Closes the left side of a box cover over a vertical screw drive.

- Datum: the screw's axis for x and y (y to the rear), and the underside of the lower guide block for z.
- The folded cover has its left edges at x = -53. Its front face is at y = -65, its top at z = 615, its lower edge at z = 188. Its bend has a 4 mm outer radius.
- The base plate's left edge is also at x = -53, from y = 55 to 71. It has M4 threads at y = 63, z = 260 and 535.
- A limit switch inside reaches x = -52.
- Another lifter's cover may stand at x = -60.
- Spatter and dust, no load.
- 40 a year.

Only 7 mm lies between the base's edge and the next cover, and a switch comes within 1 mm on the inside. That leaves room for a flat sheet and no inward flange. The side is therefore a separate 2 mm plate, laser-cut and welded to the folded cover's edges.

It measures 136 x 427 mm, from the cover's front to the rear of the base plate. It lies over the cut edges of the front and the top, so the seam is outside and can be ground flush. The upper front corner has a 4 mm radius to follow the cover's bend.

Two 4.5 mm holes match the M4 threads in the base plate. Where another lifter stands close by on this side, no key reaches them, and the cover has to be screwed from its other side. Powder coat goes on after welding.

The part in build123d (millimetres):

```python
"""Lifter cover side."""

from build123d import *

SKIN_T = 2
BASE_X = 53
BASE_Y = (55, 71)
GUIDE_BLOCK_H, GUIDE_BLOCKS_Z = 40, (0, 148)
COVER_FRONT, COVER_TOP, COVER_SCREWS = -65, 615, (260, 535)
CLEARANCE = {3: 3.4, 4: 4.5, 5: 5.5, 6: 6.6, 8: 9, 10: 11, 12: 14, 16: 18}
X = Vector(1, 0, 0)
CUT = Mode.SUBTRACT
DOWNWARD = (Align.CENTER, Align.CENTER, Align.MAX)


def facing(way, points, along=None):
    """Places whose z axis is way."""
    return [Location(Plane(p, x_dir=along, z_dir=way)) for p in points]


def across_x(x):
    return Plane.YZ.offset(x)


def hole(way, points, d, depth):
    """Holes into the face that looks along way."""
    with Locations(*facing(way, points)):
        Cylinder(d / 2, depth, align=DOWNWARD, mode=CUT)


def outline(plane, points):
    """A sketch through points (u, v) or (u, v, corner radius)."""
    with BuildSketch(plane) as sketch:
        Polygon(*[p[:2] for p in points], align=None)
        for u, v, radius in (p for p in points if len(p) == 3 and p[2]):
            fillet(sketch.vertices().sort_by_distance((u, v))[0], radius)
    return sketch.sketch


BASE_MIDDLE = sum(BASE_Y) / 2
GUIDE_TOP = GUIDE_BLOCKS_Z[1] + GUIDE_BLOCK_H

with BuildPart() as side:
    extrude(outline(across_x(-BASE_X), [(COVER_FRONT, GUIDE_TOP), (BASE_Y[1], GUIDE_TOP), (BASE_Y[1], COVER_TOP), (COVER_FRONT, COVER_TOP, 2 * SKIN_T)]), SKIN_T, dir=-X)
    hole(X, [(-BASE_X, BASE_MIDDLE, z) for z in COVER_SCREWS], CLEARANCE[4], SKIN_T)

result = side.part
```
